A cover hides the foot of a monitor post on a console's worktop and keeps spills from the cables there. Datum: the post's axis at the worktop's surface.

- The post is 70 mm wide and 40 mm deep. The cover is lowered over it.
- The worktop has a recess 300 wide, 265 deep and 3 mm down, centred 25.5 mm in front of the axis. Its middle, 236 x 211 mm, is open.
- To be covered: four bolt heads, 13 mm across and 9 mm high, at ±63 mm, 35 and 105 mm in front; and a cable entry on the post's front, 51 mm up.
- A flat rubber collar, 86 x 56 mm, will close the gap round the post.
- A monitor's lower edge hangs 182 mm up.
- A hand may lean on it with 50 N. Wiped daily.
- 60 a year.

At 60 a year a shell this size doesn't repay an injection mould, so it is vacuum formed in 6 mm ABS over a simple tool, then routed and painted. The sheet over the brim's outline, 0.077 m², stretches to about 0.16 m² and so thins to half: 6 mm leaves the 3 mm wall that is drawn, on average, where 3 mm sheet would leave 1.5 mm under a leaning hand.

Forming sets the shape. Sides and rear lean 3° to release, the front leans 27°, and outer edges have 10 mm radii or more so that the sheet doesn't thin sharply. A 22 mm radius leads into the brim and leaves no corner to trap dirt.

The brim is 296 x 261 mm. It stretches less than the walls, so its underside is routed until it is 3 mm thick, as the recess is deep, and it lies flush with a 2 mm seam all round for the bond.

At 136 mm high the cover clears the cable entry and stays 46 mm below the monitor. The top is flat from 36 mm in front of the post's axis, and the collar needs 28. The opening is 72 x 42 mm, 1 mm clear of the post on each side.

The part in build123d (millimetres):

```python
"""Pedestal. The origin lies on the worktop's surface, 135 mm in front of the post's axis; y points to the rear, z up."""

from math import cos, radians, sin, tan
from build123d import *

SKIN = 3
PEDESTAL_W, PEDESTAL_H, PEDESTAL_REAR, PEDESTAL_FRONT, PEDESTAL_LEAN = 244, 136, 214, 5, 27
PEDESTAL_DRAFT, PEDESTAL_BROW_R, PEDESTAL_EDGE_R, PEDESTAL_FOOT_R, PEDESTAL_BRIM = 3, 40, 10, 22, 26
POST_W = 70
POST_D = 40
POST_Y = 135


def sind(a):
    return sin(radians(a))


def cosd(a):
    return cos(radians(a))


def tand(a):
    return tan(radians(a))


def rounded(corners, inset=0):
    """A polygon of (x, y) or (x, y, radius) corners; one that runs anticlockwise may be inset."""
    points, ends = [Vector(*c[:2]) for c in corners], []
    for k, corner in enumerate(corners):
        p, r = points[k], corner[2] if len(corner) > 2 else 0
        a, b = (points[k - 1] - p).normalized(), (points[(k + 1) % len(points)] - p).normalized()
        half, inward = a.get_angle(b) / 2, inset if b.cross(a).Z > 0 else -inset
        if inset:
            p, r = p + (a + b).normalized() * inward / sind(half), r and r - inward
        ends.append((p + a * r / tand(half), p + (a + b).normalized() * (r / sind(half) - r), p + b * r / tand(half)) if r else (p, None, p))
    with BuildSketch() as sketch:
        with BuildLine():
            for (start, middle, end), (onward, _, _) in zip(ends, ends[1:] + ends[:1]):
                if middle is not None:
                    ThreePointArc(start, middle, end)
                Line(end, onward)
        make_face()
    face = sketch.sketch.face()
    return face if face.normal_at().Z > 0 else -face


def both_sides(right):
    """Corners of a symmetric polygon, from those of its right half."""
    return [*right, *((-c[0], *c[1:]) for c in right[::-1] if c[0])]


def oblong(w, d, r=0, x=0, y=0):
    return rounded([(x + i * w / 2, y + j * d / 2, r) for i, j in ((-1, -1), (1, -1), (1, 1), (-1, 1))])


def prism(face, start, end, plane=Plane.XY, mode=Mode.ADD):
    """Extrudes a flat outline from start to end along the plane's normal."""
    return extrude(plane.offset(start) * face, amount=end - start, dir=plane.z_dir, mode=mode)


PEDESTAL_BRIM_SIZE = (PEDESTAL_W + 2 * PEDESTAL_BRIM, PEDESTAL_REAR - PEDESTAL_FRONT + 2 * PEDESTAL_BRIM)
PEDESTAL_Y = (PEDESTAL_REAR + PEDESTAL_FRONT) / 2


def pedestal_body(inset=0, brim=0):
    """Stands on z = 0, the worktop's face, with its brim below."""
    w, d = PEDESTAL_BRIM_SIZE
    high, low = PEDESTAL_H - inset, -inset
    front = lambda z: PEDESTAL_FRONT + inset / cosd(PEDESTAL_LEAN) + z * tand(PEDESTAL_LEAN)
    rear = lambda z: PEDESTAL_REAR - inset - z * tand(PEDESTAL_DRAFT)
    side = lambda z: PEDESTAL_W / 2 - inset - z * tand(PEDESTAL_DRAFT)
    with BuildPart() as body:
        prism(rounded([(front(low), low), (rear(low), low), (rear(high), high), (front(high), high, PEDESTAL_BROW_R - inset)]), -w, w, Plane.YZ)
        prism(rounded(both_sides([(side(low), low), (side(high), high)])), -400, 400, Plane.XZ, Mode.INTERSECT)
        fillet([e for e in body.edges() if e.center().Z > 1 and not (e.length > 200 and e.center().Y < POST_Y)], PEDESTAL_EDGE_R - inset)
        prism(oblong(w + 2 * brim, d + 2 * brim, 0, 0, PEDESTAL_Y), -SKIN - brim, low)
        fillet(body.faces().filter_by(Plane.XY).sort_by(Axis.Z)[1].inner_wires()[0].edges(), PEDESTAL_FOOT_R + inset)
    return body.part


with BuildPart() as pedestal:
    add(pedestal_body())
    add(pedestal_body(SKIN, 10), mode=Mode.SUBTRACT)
    prism(oblong(POST_W + 2, POST_D + 2, 5, 0, POST_Y), PEDESTAL_H - 10, PEDESTAL_H, mode=Mode.SUBTRACT)

result = pedestal.part
```
